Our rover's tail lamps must sit beside the stern, just above deck level, where the hull has no wall to bolt to. Design the piece that carries one lamp from the hull side.

Heights are from the hull's underside; distances run back from the hull's middle. The hull offers two M6 bolts at 606 mm, at heights 340 and 367. The lamp needs one M6 screw at 645 mm, height 420, driven from the hull side; the deck's top is at 410. A 4 mm pip on the lamp's foot, 10 mm forward of that screw, stops it turning and stands out 1.5 mm.

The lamp weighs 215 g, with its middle 72 mm outboard of its foot. Allow 10 g for shocks, and expect spray and salt. Two a year, one for each side.

All three screws lie in one vertical plane, so a flat L does the job with no bend. It is cut by laser from 6 mm 5052-H32.

The arms are 22 mm wide with round ends. One runs up the hull through both bolts to height 420, and the other runs back 39 mm to the lamp. There the screw's head sits above the deck and can be reached from the hull side.

At 10 g the lamp pulls 21 N, 72 mm out: 1.5 N m across the flat. At the upper bolt hole, 15.4 mm of width is left, and 1,500 / (15.4 × 6² / 6) = 16 MPa. That is low, as it should be for a part that shakes.

A 4.2 mm hole beside the lamp's screw takes the pip. Every hole goes right through, so the same ear turned over fits the other side. Tumbling takes off the sharp edges before powder coating. The pip's hole is plugged while the ear is coated: up to 0.1 mm of powder on its wall would take all of the pip's play.

CAD program (CadQuery, mm):

```python
"""Lamp ear."""

import cadquery as cq

LAMP_Y, LAMP_Z, LAMP_EAR_Z = 606, 367, 340
TAIL_LAMP_Y, TAIL_LAMP_Z, LAMP_EAR_T = 645, 420, 6
LAMP_PIP = 4
LAMP_PIP_AT = 10
CLEAR = {2.9: 3.4, 3: 3.4, 4: 4.5, 4.2: 4.8, 5: 5.5, 6: 6.6, 8: 9, 10: 11}

upright = (
    cq.Workplane("YZ")
    .center(LAMP_Y, (LAMP_EAR_Z + TAIL_LAMP_Z) / 2)
    .slot2D(TAIL_LAMP_Z - LAMP_EAR_Z + 22, 22, 90)
    .extrude(LAMP_EAR_T)
)
arm = (
    cq.Workplane("YZ")
    .center((LAMP_Y + TAIL_LAMP_Y) / 2, TAIL_LAMP_Z)
    .slot2D(TAIL_LAMP_Y - LAMP_Y + 22, 22)
    .extrude(LAMP_EAR_T)
)
holes = (
    cq.Workplane("YZ")
    .pushPoints([(LAMP_Y, LAMP_EAR_Z), (LAMP_Y, LAMP_Z), (TAIL_LAMP_Y, TAIL_LAMP_Z)])
    .circle(CLEAR[6] / 2)
    .extrude(LAMP_EAR_T)
)
pip = (
    cq.Workplane("YZ")
    .center(TAIL_LAMP_Y - LAMP_PIP_AT, TAIL_LAMP_Z)
    .circle(LAMP_PIP / 2 + 0.1)
    .extrude(LAMP_EAR_T)
)
ear = upright.union(arm).cut(holes).cut(pip)

result = ear
```
